Inside a robot's wrist a belt pulley has to drive a small bevel pinion through a short shaft; one per robot, 2,000 a year. Measure from the inner face of the first of two 6 × 19 × 6 mm ball bearings, which stand 1 mm apart. The pinion, bore 6 mm, bears against that face, and a 2 mm cross pin holds it 2.9 mm inward. Its teeth push at a mean radius of 6.45 mm, 8.2 mm inward. Outward, the pulley takes up 13.5 to 24.5 mm; it has an 8 mm bore with a flat 1 mm deep, and an M3 screw with a washer keeps it on. The shaft passes 2.2 N m at peak, reverses constantly and reaches about 1,400 rpm, in a greased room on the pinion's side.

With bores of 6 and 8 mm given, the shaft is a stepped pin 34 mm long, turned from 42CrMo4 bar. Both bearing seats are ground in one clamping, so they run true to each other.

The 6 mm part carries pinion and bearings and is ground to a light press fit. One weak spot is the cross hole. There the twisting modulus falls from 42 to about 30 mm³, so 2.2 N m gives 2,200 / 30 = 73 MPa of twist, by itself a moderate stress even for C45 without hardening.

The worse spot is under the inner bearing, where the overhung pinion bends the shaft. Its teeth push with 2,200 / 6.45 = 340 N, 8.2 + 3 = 11.2 mm from the bearing's middle. That gives 340 × 11.2 / 21 = 180 MPa, reversed at every turn, and 200 MPa together with the twist. Under a pressed-on ring, C45 without hardening endures only about 140 MPa, so at peak torque a shaft of that steel could crack there in time.

The same push bends the shaft at the cross hole, 8.2 − 2.9 = 5.3 mm from the teeth, where the bending modulus falls from 21 to about 9.2 mm³. That gives 340 × 5.3 / 9.2 = 196 MPa, and 230 MPa together with the twist. C45 without hardening endures about 200 MPa at such a hole, so it could crack there too.

So the steel is 42CrMo4, quenched and tempered to 1,100 MPa. That endures about 270 MPa at the hole, but only about 200 MPa under the ring, since a pressed-on ring weakens strong steel more. That would leave nothing in hand there, so the shaft is also nitrided, about 0.2 mm deep and with the thread masked, which lifts the 200 MPa by at least 30 %, to 260 MPa. Nitriding swells the steel by a few µm, so the 6 mm part is turned slightly large and ground to size afterwards. The 8 mm end isn't ground; it is turned a few µm small, so that the pulley still slides on. The model below has the finished sizes.

At 13 mm the diameter steps up to 8 mm. The step is the shoulder for the outer bearing, and the larger end leaves metal round the M3 thread.

The pulley's flat is milled 1 mm deep and stops 0.5 mm beyond the bearing's shoulder. Its end locates the pulley, so the pulley cannot rub on the bearing. The shaft ends 0.5 mm inside the pulley, so the washer presses on the pulley and not on the shaft.

CAD program (OpenSCAD, mm):

```openscad
/*
Twist input shaft. z runs outward from the wrist centre; the inner face of the first bearing, from which the brief measures, is at z = 69.
Steel 42CrMo4, quenched and tempered to 1,100 MPa, then nitrided 0.2 deep with the thread masked; sizes are finished sizes.
*/

$fn = 96;
eps = 0.01;

WRIST_SERVO_SHAFT_LENGTH = 18;
T_MODULE = 1;
T_PINION = 12;
T_WHEEL = 84;
PULLEY_WIDTH = 11;
SHAFT_FLAT = 1;  // depth of the flat that drives each small pulley
CROSS_PIN = [2, 18.2];  // ISO 8752: diameter, distance from the apex
MOTOR_SEAT = 75;
PULLEY_Y = MOTOR_SEAT + WRIST_SERVO_SHAFT_LENGTH + 0.5 - PULLEY_WIDTH;  // inner face of the wrist's pulleys
T_SET_IN = 0.06;
T_OFFSET = T_MODULE * (T_PINION + T_WHEEL) / 2 - T_SET_IN;

INPUT_END = PULLEY_Y + PULLEY_WIDTH - 0.5;  // the twist input shaft counts from the wrist centre
INPUT_PROFILE = [
    [0, 59], [2.7, 59], [3.002, 59.3], [3.002, 82], [4, 82],
    [4, INPUT_END - 0.3], [3.7, INPUT_END], [0, INPUT_END]
];  // seat 6 k5, ground after nitriding

// The flat under a pulley; its end is the pulley's shoulder.
module shaft_flat(d, end) {
    translate([d / 2 - SHAFT_FLAT, -15, end + 0.5 - PULLEY_WIDTH])
        cube([12, 30, PULLEY_WIDTH]);
}

// The thread for the screw in the end of a shaft that lies along z.
module end_tap(size, pitch, length, end, grip) {
    depth = ceil(length - grip + 2 * pitch);
    translate([0, 0, end - depth])
        cylinder(d = size, h = depth + eps);
    // the tap drill goes three pitches deeper
    translate([0, 0, end - depth - 3 * pitch])
        cylinder(d = size - pitch, h = depth + 3 * pitch + eps);
}

// For the pin through a bevel gear and its shaft, along x.
module cross_hole(pin, apex, length) {
    translate([0, 0, apex + pin[1]])
        rotate([0, 90, 0])
            cylinder(d = pin[0], h = length, center = true);
}

difference() {
    rotate_extrude() polygon(INPUT_PROFILE);
    shaft_flat(8, INPUT_END);
    end_tap(3, 0.5, 8, INPUT_END, 1.5);
    cross_hole(CROSS_PIN, T_OFFSET, 7);
}
```
